- One layer of one tooth in a servo motor's stator. Twelve teeth close into a ring, and 180 layers make a stack of 90 mm.
- Sizes are from the motor's axis, along the tooth's middle.
- Frame: bore 115.91, shrunk on hot. The free ring should measure 116.11.
- A 4 mm key pin reaches in to radius 56.3 at one tooth.
- Rotor: 55.6 across, ten poles, up to 5,000 rpm (417 Hz).
- Coil: occupies radius 32 to 50.2 beside the tooth, over 0.25 film. The film's corner is 0.65 in radius outside.
- End insulator: a peg just under 2.5 at radius 53.2.
- The tooth carries about 0.95 mWb; peak torque pulls it sideways with 86 N.
- The ring's outer seams are welded, and no weld may stand into the frame's fit.
- 21.6 million a year, from strip up to 100 mm wide.

At 21.6 million a year only a progressive die will do. Strip of M400-50A with bonding varnish leaves it as finished packs, and a tooth about 30 x 30 fits the strip easily.

The tooth is 9 wide: 0.95 mWb over 9 x 90 mm is 1.2 T. The bore of 57 leaves 0.7 to the rotor. The shoe spans 24° of the tooth's 30°, so the slot mouth is 3 wide.

Each tooth is 0.03 wider than an exact twelfth. Twelve of these add 0.36 to the circumference, or 0.11 to the diameter, which gives the 116.11 ring.

A round tongue of 1.18 radius enters a groove of 1.22 in the next tooth and lines up the seams. Chamfers of 0.6 at the outer corners keep the weld below the fit. The back has a notch 4.1 wide with its floor at radius 56, clear of the pin. All teeth have it, so one die serves. Slot corners of 0.4 radius stay inside the film's bend.

The part in build123d (millimetres):

```python
"""Stator sheet."""

import math
from build123d import *

DRAFT = 1.5
KEY_PIN_D = 4
TEETH = 12
SHEET_T = 0.5
STATOR_D, STATOR_BORE = 116, 57
SEAM_OVER = 0.03
YOKE_AT, TOOTH_W, NECK_AT, TIP_T, TIP_ANGLE = 50.5, 9, 31, 1, 12
TONGUE_AT = 55
TONGUE_R = 1.2
PEG_AT = 53.2
PEG_D = 2.5
NOTCH_AT, NOTCH_W, WELD_RELIEF = 56, KEY_PIN_D + 0.1, 0.6
LINER_BEND = 0.4


def polar(radius, angle):
    return radius * math.cos(math.radians(angle)), radius * math.sin(math.radians(angle))


def slope(height, angle=DRAFT):
    return height * math.tan(math.radians(angle))


half = 180 / TEETH + math.degrees(SEAM_OVER / 2 / TONGUE_AT)
tip_x, tip_y = polar(STATOR_BORE / 2 + TIP_T, TIP_ANGLE)
with BuildPart() as sheet:
    with BuildSketch() as tooth:
        with BuildLine():
            Polyline(polar(STATOR_D / 2, half), (YOKE_AT, slope(YOKE_AT, half)), (YOKE_AT, TOOTH_W / 2), (NECK_AT, TOOTH_W / 2), (tip_x, tip_y),
                     polar(STATOR_BORE / 2, TIP_ANGLE))
            mirror(about=Plane.XZ)
            ThreePointArc(polar(STATOR_BORE / 2, TIP_ANGLE), (STATOR_BORE / 2, 0), polar(STATOR_BORE / 2, -TIP_ANGLE))
            ThreePointArc(polar(STATOR_D / 2, half), (STATOR_D / 2, 0), polar(STATOR_D / 2, -half))
        make_face()
        fillet([v for v in tooth.vertices() if abs(v.X - YOKE_AT) < 0.01 and abs(v.Y) < TOOTH_W], LINER_BEND)
        chamfer(tooth.vertices().group_by(Axis.X)[-1], WELD_RELIEF)  # the seam's weld stays under the fit
        with Locations((NOTCH_AT, 0)):  # for the frame's key pin
            Rectangle(NOTCH_W, NOTCH_W, align=(Align.MIN, Align.CENTER), mode=Mode.SUBTRACT)
        with Locations(polar(TONGUE_AT, half)):
            Circle(TONGUE_R - 0.02)
        with Locations(polar(TONGUE_AT, -half)):
            Circle(TONGUE_R + 0.02, mode=Mode.SUBTRACT)
        with Locations((PEG_AT, 0)):
            Circle(PEG_D / 2, mode=Mode.SUBTRACT)
    extrude(amount=SHEET_T)

result = sheet.part
```
